On top of a robot's head, this cover closes the right front quarter between sensor pod, visor and rear housing. x is negative to the right, y rearward, z up from the floor.

Its outside continues the housing: in plan a nose of radius 204 about y -177, widening to x -207 at its back, upright to z 967, then sloping to a flat top at z 984. The hatch's lid closes over the flat top as far forward as y -218, 0.12 mm above it.

It stands on a steel plate, top at z 945, with screws from below at x -92, y -320 and -235. Its back meets the housing's wall at y -188, with screws from behind at x -110 and -160, z 953. All are 4.2 mm thread-forming screws.

The visor's top edge is at z 933.5, radius 199 about y -178; shed water ahead of it. The pod fills the middle to x -58 ahead of y -243, and spreads to x -135 above this cover's roof, 0.3 mm clear of it; behind that a twin cover meets this one at x 0. Cables come through the housing's wall in a 24 mm hole at x -45, z 957.

A hand may lean on it with 100 N. 150 a year.

A lip that turns inward, posts in two directions and 150 pieces a year all speak against a mould. Sintered PA12 needs no tool and no draft, and the face is smoothed and painted to match the housing.

The cover is a 3 mm shell, whose roof thins to 2.1 mm at the front of its rim. Its lower edge is at z 934, half a millimetre over the visor, and stands about 4 mm ahead of it, so water drips clear. There the edge turns inward as a lip 8 mm wide overall, which stiffens the long curved rim.

Three posts of 11 mm reach from the roof down to the steel plate and take the screws from below. A leaning hand's 100 N on one post gives about 1 MPa. Two more posts run forward from the back wall for the housing's screws. All have 3.3 mm pilot holes, so no inserts are needed.

The back wall is cut away from the centre to x -84, up to z 974, for the cables. This leaves the roof between pod and housing as a tongue 84 mm long, which the third post holds up near its free end, at x -20, y -224. The tongue is 55 mm of 3 mm roof with 7 mm of wall under it, about 680 mm⁴; without that post, 100 N at its free end would give 100 x 84 x 7.9 / 680, or about 98 MPa, twice the 48 MPa of sintered PA12. With it, the free end is 20 mm long, and sees about 23 MPa. The plate's designer is asked for a 4.5 mm hole for this post's screw, drilled after bending, since the plate's bend starts 4 mm behind it. The cover stops 0.3 mm short of x 0, so the two covers do not push each other apart.

CAD program (CadQuery, mm):

```python
"""Right brow."""

import math
import cadquery as cq

PILOT = {2.9: 2.3, 4.2: 3.3, 5.5: 4.4}  # pilot holes for thread-forming screws
SHELL = 3


def sin(degrees):
    return math.sin(math.radians(degrees))


def cos(degrees):
    return math.cos(math.radians(degrees))


def plan(z, nose_y, nose_r, turn, half, back, corner=0, inset=0):
    """A plan view: a round nose over twice `turn` degrees, crowned flanks that widen to `half`, a straight back."""
    nose_r, half, back = nose_r - inset, half - inset, back - inset
    x, y = nose_r * sin(turn), nose_y - nose_r * cos(turn)
    crown = (half - x) / (1 - sin(turn))
    widest = y + crown * cos(turn)
    mid = (90 - turn) / 2
    flank_x, flank_y = half - crown * (1 - cos(mid)), widest - crown * sin(mid)
    outline = (
        cq.Workplane("XY", origin=(0, 0, z))
        .moveTo(-x, y)
        .threePointArc((0, nose_y - nose_r), (x, y))
        .threePointArc((flank_x, flank_y), (half, widest))
    )
    if corner:
        r = corner - inset
        k = r * (1 - cos(45))
        outline = (
            outline.lineTo(half, back - r)
            .threePointArc((half - k, back - k), (half - r, back))
            .lineTo(-half + r, back)
            .threePointArc((-half + k, back - k), (-half, back - r))
        )
    else:
        outline = outline.lineTo(half, back).lineTo(-half, back)
    return outline.lineTo(-half, widest).threePointArc((-flank_x, flank_y), (-x, y)).close()


def block(x0, x1, y0, y1, z0, z1):
    """A box between two corners."""
    return cq.Workplane("XY", origin=(x0, y0, z0)).box(x1 - x0, y1 - y0, z1 - z0, centered=False)


LEAN = 6
SHOULDER_Z = 728
RIM_Z, TOP_Z, BROW_Z = 967, 984, 934
HOUSING_HALF, HOUSING_BACK, HOUSING_CORNER = 238, 312, 125
HEAD_PLAN = (-177, 204, 76, HOUSING_HALF)
CROWN_PLAN = (-26, 205, 76, 215, 262, 110)
CHEEK_TOP = (-188, 936)
HOUSING_REAR = cq.Plane(origin=(0, HOUSING_BACK, SHOULDER_Z), xDir=(-1, 0, 0), normal=(0, cos(LEAN), sin(LEAN)))
BULKHEAD_SCREWS = [(x, 0) for x in (110, 160)]
BULKHEAD_SCREW_Z = 953
HEAD_Z = 945
CHIN_HALF = 58
BROW_SCREWS = [(92, -320), (92, -235), (20, -224)]  # the last post holds up the roof over the cable way


def head_body(inset=0):
    """The dark upper drum, which housing and brows share."""
    z0, rim_z = SHOULDER_Z - 10, RIM_Z - 0.6 * inset
    behind = cq.Workplane(HOUSING_REAR).workplane(offset=-inset).rect(2000, 2000).extrude(500)
    body = (
        plan(z0, *HEAD_PLAN, 450, inset=inset)
        .extrude(rim_z - z0)
        .cut(behind)
        .faces(">Y")
        .edges("not |X")
        .fillet(HOUSING_CORNER - inset)
    )
    rim = body.faces(">Z").val().outerWire()
    top = plan(TOP_Z - inset, *CROWN_PLAN, inset=0.3 * inset).wires().val()
    body = body.union(cq.Workplane(obj=cq.Solid.makeLoft([rim, top], True)))
    # the level edges around the rim and the crown
    return (
        body.edges()
        .filter(lambda e: e.Center().z > BROW_Z and abs(e.startPoint().z - e.endPoint().z) < 0.01)
        .fillet(8 - inset)
    )


def make_brow_left():
    rear = CHEEK_TOP[0]
    brow_screws = cq.Workplane("XY", origin=(0, 0, HEAD_Z)).pushPoints(BROW_SCREWS)
    bulkhead_screws = cq.Workplane("XZ", origin=(0, rear, BULKHEAD_SCREW_Z)).pushPoints(BULKHEAD_SCREWS)

    extent = (
        cq.Workplane("XY", origin=(0, 0, BROW_Z))
        .polyline([(CHIN_HALF + 0.4, -450), (260, -450), (260, rear), (0.3, rear), (0.3, -243), (CHIN_HALF + 0.4, -243)])
        .close()
        .extrude(1000 - BROW_Z)
    )
    # the room inside, less the lip over the visor, the rear wall and the screw posts
    room = (
        head_body(SHELL)
        .intersect(block(-1, 260, -450, rear - SHELL, BROW_Z + SHELL, 1000))
        .union(plan(900, *HEAD_PLAN, 450, inset=8).extrude(HEAD_Z + 0.5 - 900))
        .cut(brow_screws.circle(5.5).extrude(50))
        .cut(bulkhead_screws.circle(5.5).extrude(17))
    )
    return (
        head_body()
        .intersect(extent)
        .cut(room)
        .cut(block(-1, 84, rear - 5, rear + 1, 900, 974))  # cable way
        .cut(brow_screws.circle(PILOT[4.2] / 2).extrude(14))
        .cut(bulkhead_screws.circle(PILOT[4.2] / 2).extrude(15))
    )


result = make_brow_left().mirror("YZ")
```
